The curved door of a delivery robot turns 96 degrees about the robot's upright axis. Its weight rests on a carriage at its foot; this part only steadies its top. 2,000 a year.

Datum: the door's axis and the underside of the door's two upper lugs; y toward the middle of the door, mm.

- Lugs: slotted for M4 screws from above, at (±24, 104), 16 wide.
- Pivot: a 5 mm shoulder screw on the axis. Its plain bush is 7 outside, sold 0.04 oversize, with a flange below.
- The fixed pivot post ends 5.5 below the datum.
- Load: 40 N toward or away from the axis when someone leans on the door.
- A fixed wall stands at radius 127 from the axis.
- Indoors, now and then splashed.

Because the door's weight rests elsewhere, the arm works only in its own plane, and a flat plate is enough. It is 2 mm S235, laser cut, tumbled and zinc plated; no bend and no tool. At 2 mm it also leaves 3.5 mm above the pivot post for the bush's flange.

The outline widens from 20 mm behind the pivot to 68 mm at the lugs, so both screws share the load and the door cannot twist about one of them. Its corners stay within about 115 mm of the axis, clear of the fixed wall.

At the pivot the plate is about 24 mm wide. With the 7 mm bore taken out, 17 x 2 = 34 mm² remain, so 40 N gives 1.2 MPa. The bore is reamed to H7 to grip the oversize bush. Two holes of 5.4 mm take M4 clinch nuts, since the sheet is too thin for a thread, and the door is then screwed on from above.

The part in build123d (millimetres):

```python
"""Upper door arm. Its underside is z = 0; its top, at z = 2, lies on the datum under the door's lugs."""

from functools import cache
from build123d import *

DOOR_EARS = [(-24, 104), (24, 104)]
CLINCH_HOLE = {3: 4.2, 4: 5.4, 5: 6.4}
BRACKET_T = 2
ARM_BORE = 7


@cache
def make_upper_door_arm():
    x, y = DOOR_EARS[1]
    with BuildPart() as arm:
        with BuildSketch() as plan:
            Polygon((-10, -11), (10, -11), (x + 10, y + 7), (-x - 10, y + 7), align=None)
            fillet(plan.vertices(), 6)
            Circle(ARM_BORE / 2, mode=Mode.SUBTRACT)  # reamed to H7
            with Locations(*DOOR_EARS):
                Circle(CLINCH_HOLE[4] / 2, mode=Mode.SUBTRACT)
        extrude(amount=BRACKET_T)
    return arm.part


result = make_upper_door_arm()
```
